This part lets a solenoid operator open and shut the nitrogen to a vacuum pump's shaft seals; 1,000 are needed a year. The datum is the mouth of a 4 mm gas way in the flat top of an iron plate, 34 mm wide along the pump (x along, y across, z up), with M4 threads at x 6, y −13 and x −6, y 13. The operator points to −x, with its sealing face at x −15, z 23, an M12 × 1 thread 5 mm long, a 22 mm square coil, its corners rounded to a 3 mm radius, that must turn clear of the pump's top, and a 7 mm plunger that shuts 7.6 mm inside that face and lifts 1 mm; a G1/8 elbow at x −7, z 23 brings gas at 2 bar from −y, and a screw-in M5 jet with a 0.5 mm hole must meter it on its way down.

All the passages fit in one block, 30 × 41 × 32 mm, milled on six sides from 6061 and anodised. The load is slight: 2 bar on the operator's 12 mm thread is 0.2 × 113 = 23 N.

The valve seat is left standing at the bottom of the operator's socket, as a rim 4 mm across and 1.3 mm high, so there is no separate seat to seal. Gas enters the space round it and leaves through its 2 mm orifice. That has 16 times the area of the jet's hole, so the jet alone sets the flow.

The jet screws in from below. Round it a recess, 12 mm wide and 1.5 mm deep, squeezes a 2 mm O-ring by 25% on the plate.

The two screw holes lie on a diagonal, because one at x −6, y −13 would cut into the G1/8 port. With the operator's axis 23 mm up, the coil's corners pass over the pump with more than 8 mm to spare.

The model, in CadQuery:

```python
"""Purge valve block. Nitrogen enters the chamber round the raised seat, and leaves through the orifice and down the jet."""

import cadquery as cq

GALLERY_RECESS = (12, 1.5)
BLOCK_L, BLOCK_Y, BLOCK_H, BLOCK_AXIS_Z, BLOCK_PORT_X = 30, (-22, 19), 32, 23, -7
BLOCK_SCREWS = [(6, -13), (-6, 13)]
BLOCK_SINK = (8, 5)
OPERATOR_THREAD, OPERATOR_THREAD_L, ORIFICE_X, ORIFICE_D, ORIFICE_LAND = 12, 5, -7.4, 2, (4, 1.3)  # the land: outside, height
JET_THREAD = (5, 7)
G18 = 9.73
G18_CORE = 8.8
G18_L = 9.5
CLEAR = {3: 3.4, 4: 4.5, 5: 5.5, 6: 6.6, 8: 9, 10: 11}


def pipe_port(place):
    """G1/8, ISO 228."""
    return (
        cq.Workplane("XY", origin=place)
        .polyline([
            (0, 0),
            (G18 / 2, 0),
            (G18 / 2, G18_L),
            (G18_CORE / 2, G18_L),
            (G18_CORE / 2, G18_L + 3),
            (0, G18_L + 3 + 0.3 * G18_CORE),
        ])
        .close()
        .revolve(360, (0, 0), (0, 1))
    )


BLOCK_PORT, OPERATOR_SEAT, ORIFICE = (BLOCK_PORT_X, BLOCK_Y[0], BLOCK_AXIS_Z), (-BLOCK_L / 2, 0, BLOCK_AXIS_Z), (ORIFICE_X, 0, BLOCK_AXIS_Z)
BLOCK_FEED, BLOCK_DROP = (3, -BLOCK_Y[0] - 4), (4.2, BLOCK_AXIS_Z + ORIFICE_D)  # diameter and depth of the ways in and out

chamber = OPERATOR_THREAD - 1
body = cq.Workplane("XY", origin=(0, BLOCK_Y[0], 0)).box(
    BLOCK_L, BLOCK_Y[1] - BLOCK_Y[0], BLOCK_H, centered=(True, False, False)
)

# operator thread, chamber, raised seat and orifice
operator = cq.Workplane("YZ", origin=OPERATOR_SEAT)
seat = cq.Workplane("YZ", origin=ORIFICE)
body = (
    body
    .cut(operator.circle(OPERATOR_THREAD / 2).extrude(OPERATOR_THREAD_L + 1))
    .cut(operator.circle(chamber / 2).extrude(BLOCK_L / 2 + ORIFICE_X + ORIFICE_LAND[1]))
    .union(seat.circle(ORIFICE_LAND[0] / 2).extrude(ORIFICE_LAND[1]))
    .cut(seat.circle(ORIFICE_D / 2).extrude(-ORIFICE_X))
)

# nitrogen inlet
feed = cq.Workplane("XZ", origin=BLOCK_PORT).circle(BLOCK_FEED[0] / 2).extrude(-BLOCK_FEED[1])
body = body.cut(pipe_port(BLOCK_PORT)).cut(feed)

# gallery recess, jet thread and drop
jet_depth = JET_THREAD[1] + GALLERY_RECESS[1]
outlet = (
    cq.Workplane("XZ")
    .polyline([
        (0, 0),
        (GALLERY_RECESS[0] / 2, 0),
        (GALLERY_RECESS[0] / 2, GALLERY_RECESS[1]),
        (JET_THREAD[0] / 2, GALLERY_RECESS[1]),
        (JET_THREAD[0] / 2, jet_depth),
        (BLOCK_DROP[0] / 2, jet_depth),
        (BLOCK_DROP[0] / 2, BLOCK_DROP[1]),
        (0, BLOCK_DROP[1] + 0.3 * BLOCK_DROP[0]),
    ])
    .close()
    .revolve(360, (0, 0), (0, 1))
)
body = body.cut(outlet)

result = (
    body.faces(">Z")
    .workplane(origin=(0, 0, BLOCK_H))
    .pushPoints(BLOCK_SCREWS)
    .cboreHole(CLEAR[4], *BLOCK_SINK)
)
```
